Between two seats in a 25 mm chamber, this gate shuts a 13 mm bore and must clear it when the stem rises 17 mm. From the pipe axis upwards: the seats, 17 mm outside and 48 HRC, lean 5 degrees each and stand 12 mm apart on the axis; 8 mm guide channels start at -5 mm, centred 12 mm either side across the pipe; and the stem's T-head, 13.5 mm round with flats 9.5 mm apart, stands from 11.5 to 15.5 mm, with a neck 5 mm wide up to 22 mm, and enters sideways along the pipe. The stem pushes or pulls with up to 7.2 kN, the line adds 3.1 kN on one seat, steam reaches 300 °C, and 20,000 wedges are made a year.

The T-slot, the ribs and the sloped faces would take several millings, so I investment cast the wedge in 420 with the slot in it, harden it to 40 HRC and grind only the two faces.

It is 12 mm thick on the axis and 24 mm across. Its faces reach 1 mm below the seats and 2.5 mm above. The upper reserve lets it sink 2.5 mm, which takes up 2.5 x tan 5° = 0.22 mm of wear a face. Ribs of 7.6 mm run in the channels with 0.2 mm a side, and the leading edges are chamfered so they do not catch the seats.

The slot runs along the pipe, so the wedge centres itself, and has 0.5 mm of play in height and at the neck. The play in height costs lift: the foot, at -10 mm, rises to 6.5 mm, just level with the top of the bore. The hooks are 13 mm thick and 5 mm high, with 0.8 mm radii in the slot. I estimate 265 MPa in them at 7.2 kN, still to be tested.

The part in CadQuery (millimetres):

```python
"""Wedge. The wedge with its ribs and T-slot; stock is what the casting carries on each sealing face."""

from math import hypot, radians, tan
import cadquery as cq

chamber_d = 25
channel_d = 8
channel_y = 12
seat_angle = 5
wedge_t, wedge_d, hook_t = 12, chamber_d - 1, 13  # thickness on the pipe axis, width, and thickness of the hooks
wedge_bottom_z, wedge_face_z, wedge_top_z = -10, 11, 21  # the faces reach 2.5 above the seats, for wear
wedge_foot_r, wedge_lead_in = 8, 0.5
rib_d, rib_z = channel_d - 0.4, (-2, 13)
slot_z, slot_w, slot_h, slot_r, slot_play = 11.5, 11, 4.5, 0.8, 0.5  # T-slot
waist_w = 5


def half_t(z):
    """Half the thickness between the sealing faces at height z."""
    return wedge_t / 2 + stock + z * tan(radians(seat_angle))


def at_rib_root(edge):
    """Whether an edge is part of the inside corner between a rib and the round of the wedge."""
    return all(
        abs(hypot(p.x, p.y) - wedge_d / 2) < 0.005 and abs(p.x) < channel_d / 2
        for p in (edge.startPoint(), edge.endPoint())
    )


stock = 0

ribs = (
    cq.Workplane("XY", origin=(0, 0, rib_z[0]))
    .slot2D(2 * channel_y + rib_d, rib_d, 90)
    .extrude(rib_z[1] - rib_z[0])
    .faces("|Z").edges().fillet(1)
)

# the sealing faces, drawn past the top and bottom of the wedge
low_z, high_z = 2 * wedge_bottom_z, 2 * wedge_top_z
taper = (
    cq.Workplane("XZ")
    .polyline([
        (-half_t(low_z), low_z),
        (half_t(low_z), low_z),
        (half_t(high_z), high_z),
        (-half_t(high_z), high_z),
    ])
    .close()
    .extrude(wedge_d, both=True)
)

hook_sides = (
    cq.Workplane("XY", origin=(0, 0, wedge_face_z))
    .rarray(hook_t + wedge_t, 1, 2, 1)
    .box(wedge_t, wedge_d, wedge_top_z, centered=(True, True, False))
)

wedge = (
    cq.Workplane("XZ")
    .moveTo(0, wedge_bottom_z)
    .lineTo(wedge_d / 2 - wedge_foot_r, wedge_bottom_z)
    .tangentArcPoint((wedge_d / 2, wedge_bottom_z + wedge_foot_r), relative=False)
    .lineTo(wedge_d / 2, wedge_top_z)
    .lineTo(0, wedge_top_z)
    .close()
    .revolve(360, (0, 0, 0), (0, 1, 0))
    .intersect(taper)
    .faces("<X or >X").edges("not >Z").chamfer(wedge_lead_in + stock)
    .cut(hook_sides)
    .union(ribs)
)
wedge = wedge.edges().filter(at_rib_root).fillet(slot_r)

t_slot = (
    cq.Workplane("YZ", origin=(0, 0, slot_z + slot_h / 2))
    .rect(slot_w, slot_h)
    .extrude(wedge_t, both=True)
    .edges("|X").fillet(slot_r)
)
waist = (
    cq.Workplane("YZ", origin=(0, 0, slot_z + slot_h / 2))
    .center(0, wedge_top_z / 2)
    .rect(waist_w + slot_play, wedge_top_z)
    .extrude(wedge_t, both=True)
)

result = wedge.cut(t_slot.union(waist))
```
